A mounting plate between a gearmotor and the arm of a welding positioner. The gearmotor's pinion drives the table's toothed ring.

Datum: the pinion's axis. The ring's centre lies 342 mm away along x.
- The gearmotor has a flange of 220, a spigot of 150 and eight M12 threads on a 190 circle.
- The arm's plate is 20 thick, with an opening of 212 about the axis. The pad lies on a levelled resin face there.
- The pinion must stand parallel to the ring's axis and move 0.3 mm toward or away from it, to set the backlash.
- At rated torque the teeth push with 36 kN.
- Pad and gearmotor come out together through a hatch opening 430 wide across the arm.
- 20 a year.

To set the backlash the whole pad swings about a dowel 170 mm from the pinion's axis, along y. A movement of 0.3 mm at the pinion becomes 0.66 at the far row of screws, 373 mm from that dowel. Holes of 15.5 for M14 screws allow 0.75. Once the mesh is right, the hole for a second dowel, 203 mm beyond the axis, is reamed through pad and arm plate together, and that dowel fixes it.

Eight screws in two rows lie beyond the arm's opening, which makes the pad 236 by 412 mm. It still passes the 430 hatch, but not straight from its place: it reaches 222 mm from the axis and the opening 215, so it is first drawn back 60 mm, until dowels and pinion are clear, and then moved 16 mm sideways.

The plate is S355, milled on both faces from 25 to 20 thick, as rolled plate is not flat enough to lie true on the resin. A seat 224 wide is milled 1 mm deep, parallel to the face on the resin, so the gearmotor's flange stands true without work on the arm itself. The 150 bore is milled with it. The outline is laser-cut, and the holes are drilled in a jig, all but the second dowel's. The first dowel's is reamed there too.

CAD program (FreeCAD, mm):

```python
"""Gear pad. The gearmotor's flange lies in a milled seat in z = 0, parallel to the face on the bed."""

import math

import FreeCAD as App
import Part
from FreeCAD import Vector


def sin(degrees):
    return math.sin(math.radians(degrees))


def cos(degrees):
    return math.cos(math.radians(degrees))


def circle(r, angles, centre=(0, 0)):
    return [(centre[0] + r * cos(a), centre[1] + r * sin(a)) for a in angles]


def spaced(count, start=0):
    return [start + 360 * k / count for k in range(count)]


def grid(xs, ys):
    return [(x, y) for x in xs for y in ys]


SKIM = 1  # depth of the milled seat
PIN_D = 12
GEAR_PILOT_D = 150
GEAR_SEAT_D = 224
GEAR_SCREWS = circle(95, spaced(8, 22.5))
PAD_L = 236
PAD_Y0 = -190
PAD_Y1 = 222
PAD_T = 20
PAD_ROWS = (-170, 203)
PAD_SCREWS, PAD_PINS = grid((-78, -26, 26, 78), PAD_ROWS), grid((0,), PAD_ROWS)
CLEARANCE = {4: 4.5, 5: 5.5, 6: 6.6, 8: 9, 10: 11, 12: 13.5, 14: 15.5, 16: 17.5}

# (positions, diameter) of the through holes
PAD_HOLES = [(PAD_SCREWS, CLEARANCE[14]), (GEAR_SCREWS, CLEARANCE[12]), (PAD_PINS, PIN_D)]


def drill(shape, groups):
    tools = [
        Part.makeCylinder(d / 2, PAD_T + 2, Vector(x, y, -1))
        for at, d in groups
        for x, y in at
    ]
    return shape.cut(tools)


def pad_blank():
    box = Part.makeBox(PAD_L, PAD_Y1 - PAD_Y0, PAD_T, Vector(-PAD_L / 2, PAD_Y0, 0))
    corners = [e for e in box.Edges if e.BoundBox.ZLength > PAD_T / 2]
    return box.makeFillet(15, corners)


r, seat = GEAR_PILOT_D / 2, GEAR_SEAT_D / 2
pad = pad_blank()
pad = pad.cut(Part.makeCylinder(r, PAD_T + 2, Vector(0, 0, -1)))
pad = pad.cut(Part.makeCylinder(seat, SKIM + 1, Vector(0, 0, -1)))
pad = pad.cut(Part.makeCone(r + 1, r, 1, Vector(0, 0, SKIM)))  # chamfer of the pilot bore
pad = drill(pad, PAD_HOLES)

result = pad.removeSplitter()
Part.show(result)
```
